- Inner frame of a robot's head: it joins the tilt drive, a depth camera and three shells.
- Datum: tilt axis at the head's middle; x across, y to the back, z up; mm.
- Drive: horn face at x = 19.5, four M2 on a 16 circle, 4 N m at stall.
- Opposite pivot: 8 diameter, from x = −27 to −37. The neck's post and the servo fill the space between, up to z = 12 and out to y = ±15; the post's M2.5 screw heads stand out to x = −29.5.
- Helmet: four M3 bosses ending at z = 24, at x = ±36, y = −40 and 30; screwed from below.
- Visor: M3 inserts at x = ±42, z = 11, joint face y = −58; screwed from behind.
- Jaw: M3 screws from the back at x = ±16, y = 60, z = 10.
- Camera: 90 × 25 × 25, front centre at y = −93, z = 41, looking 25° down; two M3 at 45 in its back.
- The head weighs about 1 kg and tilts 15° up, 20° down. 50 a year.

Five neighbours meet this frame in five different planes, one of them pitched by 25°. Printed in PA12 powder, it is one piece; in sheet metal it would be several brackets to align. 50 a year fit that process.

The base is a 4 mm plate, 88 × 118 mm, under the helmet's bosses. Two cheeks, 6 mm thick and 28 mm wide, hang from it to the tilt axis. One is screwed to the horn; the other turns on the pivot in an 8.4 mm hole. At stall each M2 screw carries 4000 / (4 × 8) = 125 N, or 125 / (2 × 6) = 10 MPa on the nylon, which it stands.

A 4 mm apron at the front takes the visor's screws, and a block 8 mm deep at the back holds the inserts for the jaw. The camera's 3 mm back plate is pitched with it. A 28 × 37 mm window in the base plate lets its cable down to the neck.

CAD program (build123d, mm):

```python
"""Head frame. x and y are as in the brief, but z = 0 lies 1420 below the tilt axis."""

import math
from collections import defaultdict, namedtuple
from build123d import *

PITCH = {2: 0.4, 2.5: 0.45, 3: 0.5, 4: 0.7, 5: 0.8, 6: 1, 8: 1.25, 22: 1.5}
CLEARANCE = {2: 2.4, 2.5: 2.9, 3: 3.4, 4: 4.5, 5: 5.5, 6: 6.6, 8: 9}
COUNTERBORE = {2: 4.4, 2.5: 5.5, 3: 6, 4: 8, 5: 9.5, 6: 11, 8: 14.5}
CAMERA = (90, 25, 25)
CAMERA_HOLES = 45
PEG_LEAD = 1.5
HELMET_ROWS = [(1440, 76, 102, 78, 50, 22), (1484, 76, 102, 78, 50, 22), (1514, 72, 92, 73, 46, 22), (1535, 63, 74, 62, 38, 22), (1548, 46, 52, 44, 26, 18), (1553, 24, 26, 24, 13, 8)]
HEAD_LENS, HEAD_CAMERA_PITCH = (-93, 1461), 25  # y and z of the camera's front, and its pitch in degrees
TILT_Z = 1420
NECK_POST_T = 10
TILT_CHEEK = 6
TILT_PIVOT = (8, 10)
BUS_SERVO = (28.5, 46.5, 34)
HORN_T = 2.5
HORN_CIRCLE = 16
X, Y, Z = Vector(1, 0, 0), Vector(0, 1, 0), Vector(0, 0, 1)
DOWN = (Align.CENTER, Align.CENTER, Align.MAX)
CUT = Mode.SUBTRACT
HERE = Location()
Bore = namedtuple("Bore", "at out d depth kind")  # a hole by its mouth and the way that this looks


def polar(radius, angle, z=0):
    return (radius * math.cos(math.radians(angle)), radius * math.sin(math.radians(angle)), z)


def circle(diameter, count, z=0, start=0):
    return [polar(diameter / 2, start + 360 * k / count, z) for k in range(count)]


def grid(xs, ys, zs):
    return [(x, y, z) for x in xs for y in ys for z in zs]


def both(size, about=0):
    return (about - size, about + size)


def point(frame, *p):
    return (frame * Pos(*p)).position


def way(frame, direction):
    return point(frame, *direction) - frame.position


def drilled(d, depth, out, points, kind="drill"):
    return [Bore(Vector(p), out, d, depth, kind) for p in points]


def cleared(m, depth, out, points, counter=0, sunk=False):
    return drilled(CLEARANCE[m], depth, out, points, "countersink" if sunk else "drill") + (drilled(COUNTERBORE[m], counter, out, points, "counterbore") if counter else [])


def holes_in(frame, holes):
    return [h._replace(at=point(frame, *h.at), out=way(frame, h.out)) for h in holes]


def countersink(hole):
    """Across the mouth: for an ISO 10642 head, or else to lead a peg in."""
    return next((2.24 * m for m, d in CLEARANCE.items() if d == hole.d), hole.d + 2 * PEG_LEAD)


def drill(holes):
    """Cuts a hole table. The drill runs on below a blind thread or a blind reamed hole."""
    alike = defaultdict(list)
    for h in holes:
        alike[h.d, h.depth, h.kind].append(h)
    for (d, depth, kind), some in alike.items():
        with Locations(*[Plane(h.at, z_dir=h.out).location for h in some]):
            Cylinder(d / 2, depth, align=DOWN, mode=CUT)
            if kind == "tap":
                Cylinder((d - PITCH[d]) / 2, depth + 2 * PITCH[d], align=DOWN, mode=CUT)
            if kind == "ream":
                Cylinder(d / 2 - 0.1, depth + 1, align=DOWN, mode=CUT)
            if kind == "countersink":
                Cone(0, countersink(some[0]) / 2, countersink(some[0]) / 2, align=DOWN, mode=CUT)


def block(xs, ys, zs, mode=Mode.ADD, r=0, frame=HERE):
    """A block between three pairs of coordinates, its upright edges rounded by r."""
    with BuildSketch(Plane(frame * Pos(sum(xs) / 2, sum(ys) / 2, min(zs)))) as outline:
        Rectangle(abs(xs[1] - xs[0]), abs(ys[1] - ys[0]))
        if r:
            fillet(outline.vertices(), r)
    extrude(outline.sketch, abs(zs[1] - zs[0]), mode=mode)


HORN_Z = BUS_SERVO[2] + HORN_T
TILT_SERVO = Plane((-BUS_SERVO[2] / 2, 0, TILT_Z), x_dir=-Y, z_dir=X).location
CHEEK = 4
BROW_Z = HELMET_ROWS[0][0]
HEAD_CAMERA = Pos(0, *HEAD_LENS) * Rot(HEAD_CAMERA_PITCH, 0, 0) * Pos(0, CAMERA[1], 0)
HELMET_SCREWS = grid(both(36), (-40, 30), [BROW_Z + CHEEK])
JAW_SCREWS = grid(both(16), [60], [BROW_Z - 10])
VISOR_SCREWS = grid(both(42), [-58], [BROW_Z - 9])

front = VISOR_SCREWS[0][1]
with BuildPart() as frame:
    block(both(44), (front, JAW_SCREWS[0][1]), (BROW_Z, BROW_Z + CHEEK), r=3)
    block(both(47), (front, front + CHEEK), (BROW_Z - 14, BROW_Z + CHEEK))  # apron
    for near in (HORN_Z, -NECK_POST_T - 3 - TILT_CHEEK):
        block(both(14), (TILT_Z - BROW_Z - 2, 14), (near, near + TILT_CHEEK), r=1, frame=TILT_SERVO)
    block(both(32), (0, 3), (-32.5, 8), frame=HEAD_CAMERA)
    block(both(24), (JAW_SCREWS[0][1] - 8, JAW_SCREWS[0][1]), (BROW_Z - 16, BROW_Z))
    block(both(14), (-45, -8), (BROW_Z, BROW_Z + CHEEK), CUT, 6)
    drill(holes_in(TILT_SERVO, cleared(2, TILT_CHEEK, -Z, circle(HORN_CIRCLE, 4, HORN_Z, 45)) + drilled(TILT_PIVOT[0] + 0.4, TILT_CHEEK, Z, [(0, 0, -NECK_POST_T - 3)])))
    drill(cleared(3, CHEEK, Z, HELMET_SCREWS) + cleared(3, CHEEK, -Y, VISOR_SCREWS) + drilled(4, 8, Y, JAW_SCREWS) + holes_in(HEAD_CAMERA, cleared(3, 3, -Y, grid(both(CAMERA_HOLES / 2), [0], [0]))))

result = frame.part
```
